Above a delivery robot's trays, two front rails end. From there something must carry the screen head and stiffen the push handle.

Measure from the floor under the chassis middle, x forward, z up, mm. Rails: mounting face x = 229.9, M5 threads at y = ±58, z = 1008 and 1045; the face ends at z = 1056. Head: flat seat at 53 degrees from level, facing forward and up, centred at x = 186.5, z = 1184.8. It takes four M5 screws from the front, at y = ±55, 30 up the slope, and y = ±40, 45 down it. A cable bundle 26 mm wide passes 35 down the slope, in the middle. Handle: its lower shell's bosses end at z = 1246, with screws at (78, ±35) and (108, ±66) from above. Two M4 screws at (215, ±58), z = 1069, hold the foot of this lower shell, the neck liner, on the rails' ends; they are driven straight down through the slope. The neck's shells leave 180 in width. Between the rails, the stop switch, 20 across, reaches back from the front to x = 220 at z = 1030; its cable and a camera's come forward below it, within 40 of the middle.

People lean on the handle: 300 N down at x = 50, or 150 N level. Dry, indoors. 2,000 a year, and we don't weld.

The three faces lie on one line in side view: upright at the rails, sloped under the head, level in the handle. One strip with two bends joins them without a weld. It is S355, 4.76 mm thick and 150 wide, laser-cut, tapped and powder coated.

Leaning on the handle is the worst case: 300 N x 182 mm = 54.6 N m at the rails. The strip bears on the top edge of the mounting face and hangs on its bolts. Below, a notch 86 wide leaves two legs, which at the upper bolts see at most 77 per cent of that moment on at least 53 mm of net width: 210 MPa, about 60 per cent of yield. Higher up, the slope's weakest row of holes leaves 94 mm and sees 136 MPa.

The head's screws go straight into M5 threads in the plate, since no hand reaches behind it. The cable hole is 34 mm, and a 70 mm square window opens the slope above it. The level end runs back to x = 66 and takes the handle's four screws.

The model, in FreeCAD:

```python
"""Head bracket. Rises from the front rails, carries the head on its slope, and ends as the handle's core."""

import FreeCAD as App
import Part
from FreeCAD import Vector
from math import cos, radians, sin

WALL = 3
THIN = 1.9
PLATE = 4.76
BEND_R = {PLATE: 6}
CLEAR = {4: 4.5, 5: 5.5}
LINING_FRONT = 205
SLOPE = 53
NECK_SCREWS = [(78, 35), (108, 66)]
NECK_LUG_X = 215
HEAD_OUT, HEAD_UP = 915, 834
STALK_DEEP = 53
CAMERA = (80, 20, 16)
RAIL_T = 20
RAIL_Y = 58
RAIL_BACK = LINING_FRONT + WALL + RAIL_T
CORE_Z, CORE_END, CORE_W, CORE_BOLTS = 1246, 66, 150, (1008, 1045)
HEAD_BOLTS = [(side * y, v) for side in (1, -1) for y, v in ((55, 30), (40, -45))]
HEAD_WIRES, HEAD_WIRES_D = (0, -35), 30


def both(points):
    return [(x, side * y) for x, y in points for side in (1, -1)]


def shift(x, y, z=0):
    return App.Placement(Vector(x, y, z), App.Rotation())


def facing(x):
    """A plane across the robot at x, whose normal points to the front and whose y is up."""
    return App.Placement(Vector(x, 0, 0), App.Rotation(Vector(0, 1, 0), Vector(0, 0, 1), Vector(1, 0, 0), "ZXY"))


def on_slope(out, up):
    a = radians(SLOPE)
    return out * sin(a) - up * cos(a), out * cos(a) + up * sin(a)


def slope_plane(out, up):
    (x, z), (nx, nz) = on_slope(out, up), on_slope(1, 0)
    return App.Placement(Vector(x, 0, z), App.Rotation(Vector(0, 1, 0), Vector(-nz, 0, nx), Vector(nx, 0, nz), "ZXY"))


HEAD = slope_plane(HEAD_OUT, HEAD_UP)


def folded(line, t, width):
    """Sheet of thickness t, bent along a middle line that lies in the XZ plane; it is width wide, half to each side."""
    radius = BEND_R[t]
    points = [Vector(x, 0, z) for x, z in line]
    # The normals point to the inside of the bends
    normals = [Vector(0, -1, 0).cross((q - p).normalize()) for p, q in zip(points, points[1:])]
    mitres = [(m + n) * (t / 2 / (1 + m.dot(n))) for m, n in zip(normals[:1] + normals, normals + normals[-1:])]
    outer = [p - m for p, m in zip(points, mitres)]
    inner = [p + m for p, m in zip(points, mitres)]
    section = Part.Face(Part.makePolygon(outer + inner[::-1] + outer[:1]))
    sheet = section.translated(Vector(0, width / 2, 0)).extrude(Vector(0, -width, 0))
    for corners, r in ((inner[1:-1], radius), (outer[1:-1], radius + t)):
        for corner in corners:
            edges = [e for e in sheet.Edges if (e.CenterOfMass - corner).Length < 0.01]
            sheet = sheet.makeFillet(r, edges)
    return sheet


def drill(plane, spots, d, depth=8):
    """Cutters for holes, depth to each side of the plane."""
    hole = Part.makeCylinder(d / 2, 2 * depth, Vector(0, 0, -depth))
    return [hole.transformed((plane * shift(*spot)).toMatrix()) for spot in spots]


def cut_out(plane, spots, length, width, radius, depth=8):
    """Cutters for windows, depth to each side of the plane."""
    window = Part.makeBox(length, width, 2 * depth, Vector(-length / 2, -width / 2, -depth))
    window = window.makeFillet(radius, [e for e in window.Edges if abs(e.CenterOfMass.z) < 0.01])
    return [window.transformed((plane * shift(*spot)).toMatrix()) for spot in spots]


def level(z):
    return shift(0, 0, z)


a, x, top = radians(SLOPE), RAIL_BACK + THIN + PLATE / 2, CORE_Z + PLATE / 2
out, low, seat = HEAD_OUT - STALK_DEEP - PLATE / 2, CORE_BOLTS[0] - 12, HEAD * shift(0, 0, -STALK_DEEP)

bracket = folded([(x, low), (x, (out - x * sin(a)) / cos(a)), ((out - top * cos(a)) / sin(a), top), (CORE_END, top)], PLATE, CORE_W)
cutters = cut_out(facing(x), [(0, low)], CAMERA[0] + 6, 96, 5)
cutters += cut_out(seat, [(0, HEAD_BOLTS[0][1])], 70, 70, 15)
cutters += cut_out(seat, [(y, (out * sin(a) - NECK_LUG_X) / cos(a) - HEAD_UP) for y in (RAIL_Y, -RAIL_Y)], 9, 22, 4)  # for the driver of the neck liner's lower screws
cutters += drill(facing(x), [(y, z) for y in (RAIL_Y, -RAIL_Y) for z in CORE_BOLTS], CLEAR[5])
cutters += drill(seat, HEAD_BOLTS, 5)
cutters += drill(seat, [HEAD_WIRES], HEAD_WIRES_D + 4)
cutters += drill(level(top), both(NECK_SCREWS), CLEAR[4])

result = bracket.cut(cutters).removeSplitter()
Part.show(result)
```
